Inside a rover's tape-tensioning unit, a small carriage slides on two rods. One of these parts holds the rods at each end of the slide. That makes four a year.

Datum: the housing floor it stands on, midway between the rods.

- Rods: 3 mm ground shafts, 13 mm apart, with their centres 3 mm above the floor. They are fixed for good.
- Fixing threads: M3, 12.3 mm either side of the middle, under the housing floor.
- A 0.5 mm draw wire passes midway between the rods, at their height.
- A pulley turns partly overhead, with its underside 6.5 mm above the floor.
- At one end of the slide, the tape runs right over the fixing threads, its lower edge 7.5 mm above the floor. It must touch nothing.
- The walls leave 37 mm across.
- Load: a few newtons along the rods, and a tilting moment of 0.012 N m.

The loads are tiny. What matters is that both ends hold the rods at the same spacing and height, or the carriage binds. So I make the two ends identical and drill them in one jig, from 6061 flat bar sawn to 33 mm. That leaves 2 mm to each wall.

The bar is 6 mm high, which puts the rods in its middle and stays clear of the pulley. The M3 screws are countersunk, as a button head, 1.65 mm high, would touch the tape. Along the rods the block is 8 mm deep, enough for a bonded joint: the bores are reamed to 3.02 mm, leaving room for a film of retaining compound.

A 2 mm hole between the rods lets the draw wire through without touching. Only one end needs it, but with it in both, either block fits either end.

The part in OpenSCAD (millimetres):

```openscad
// Rod block. The origin is the block's centre, 3 mm above the housing floor; y runs along the rods, z up.

$fn = 96;

eps = 0.01;
sides = [-1, 1];  // left, right
screw_d = 3;
screw_clear = 3.4;
sunk = 2.24;  // ISO 10642 head over thread diameter
bond_line = 0.02;
rod_d = 3;
rod_x = 6.5;
rod_block = [33, 8, 6];
rod_screw_x = 12.3;
plain_d = 2;

// Through hole along y, centred on the origin.
module hole_y(d) {
    rotate([90, 0, 0])
        cylinder(d = d, h = rod_block.y + 2 * eps, center = true);
}

// Countersunk through hole, down from the top face.
module sunk_hole() {
    head_d = sunk * screw_d;
    sink = (head_d - screw_clear) / 2;

    cylinder(d = screw_clear, h = rod_block.z + 2 * eps, center = true);
    translate([0, 0, rod_block.z / 2 - sink])
        cylinder(r1 = screw_clear / 2, r2 = head_d / 2 + eps, h = sink + eps);
}

difference() {
    cube(rod_block, center = true);

    for (way = sides)
        translate([way * rod_x, 0, 0])
            hole_y(rod_d + bond_line);

    hole_y(plain_d);

    for (way = sides)
        translate([way * rod_screw_x, 0, 0])
            sunk_hole();
}
```
